- Swivel bearing of a floor robot's front castor. The owner pulls castor and bearing out by hand to clear hair, and pushes them back.
- Datum: the chassis face round the socket's mouth, looking down.
- Socket: 11.25 mm at the mouth, narrowing to 11.0 mm at 12.5 mm depth, where it is open; free space beyond.
- Castor stem: steel, 4 mm, with a head 6.4 mm across whose underside stands 12.8 mm above the datum. The bearing stays on the stem.
- The fork's hub, of acetal and 7.8 mm across, pushes up from below. Its face sits 1.5 mm under the datum.
- Up to 13 N upward, endless swivelling, no grease, hair and grit.
- 60,000 a year.

It must turn dry, carry thrust and snap, all in one moulding. Plain acetal carries the thrust, snaps, and runs dry on the steel stem. It fails on the fork's hub, which is acetal too: without grease that pair squeaks and wears fast. So the bearing is moulded in acetal with about 20 % PTFE, which runs dry on hub and stem alike. That grade costs more, but a bearing takes only 1.5 g of it.

A flange 13.6 mm across and 1.5 mm thick lies between hub and chassis. The 13 N on about 34 mm² of hub face is 0.4 MPa, a light load for a plain bearing. The bore is 4.12 mm at the lower end and widens slightly upward for draft.

Two arms, 4.4 mm wide and about 1.4 mm thick, are freed by slots. Their barbs stand 0.45 mm outside an 11 mm circle, above the socket's end. Bending them in over 10 mm strains the root by 1.5 × 1.4 × 0.45 / 10² = 0.9 %, which acetal takes again and again, with the PTFE in it too. The barbs slope on both sides, steeper underneath, so a firm pull releases them. The core between the arms stops short of the stem's head and leaves the arms room to bend. Two slides form the barbs.

The model, in CadQuery:

```python
"""Castor bush. It stays on the castor's stem. Its two arms snap over the socket's top, so that the castor pulls straight out.

Material: acetal with about 20 % PTFE, which turns dry on the fork's acetal hub.

z points up from the floor. The brief's datum, the chassis face round the socket's mouth, lies at z = CASTOR_ROOF."""

import math
import cadquery as cq

DRAFT = 0.6  # degrees, on every face along a pull
CASTOR_ROOF = 31.5
CASTOR_SOCKET = 44
CASTOR_STEM = (4, 22)
BUSH_D = 11
BUSH_FLANGE = 1.5

foot, root, top, r = CASTOR_ROOF - BUSH_FLANGE, CASTOR_ROOF + 3, CASTOR_SOCKET, BUSH_D / 2
slope = math.tan(math.radians(DRAFT))
spread = (top + 3 - root) * slope

bush = (
    cq.Workplane("YZ")
    .polyline([(0, foot), (r + 1.3, foot), (r + 1.3, CASTOR_ROOF), (r + 0.07, CASTOR_ROOF), (r - 0.1, top - 0.1), (r + 0.45, top + 0.5), (r - 0.3, top + 2), (0, top + 2)])
    .close()
    .revolve(360, (0, 0, 0), (0, 1, 0))
)

# Slots behind the arms, widening upward
slots = (
    cq.Workplane("XZ")
    .polyline([(3.1, root), (4.1, root), (4.1 + spread, top + 3), (3.1 - spread, top + 3)])
    .close()
    .extrude(9, both=True)
    .mirror("YZ", union=True)
)

# Clearance on both sides of each arm
sides = (
    cq.Workplane("YZ", origin=(3.2, 0, 0))
    .polyline([(2.2, root), (9, root), (9, top + 3), (2.2 - spread, top + 3)])
    .close()
    .extrude(9 - 3.2)
    .mirror("XZ", union=True)
    .mirror("YZ", union=True)
)

# Space between the arms above the core, and the stem's bore
gap = cq.Workplane("XY", origin=(0, 0, top - 0.1)).box(7, 18, 3.1, centered=(True, True, False))
bore_r = (CASTOR_STEM[0] + 0.12) / 2
bore = cq.Solid.makeCone(bore_r, bore_r + (top - foot) * slope, top - foot, pnt=cq.Vector(0, 0, foot))

result = bush.cut(slots).cut(sides).cut(gap).cut(bore)
```
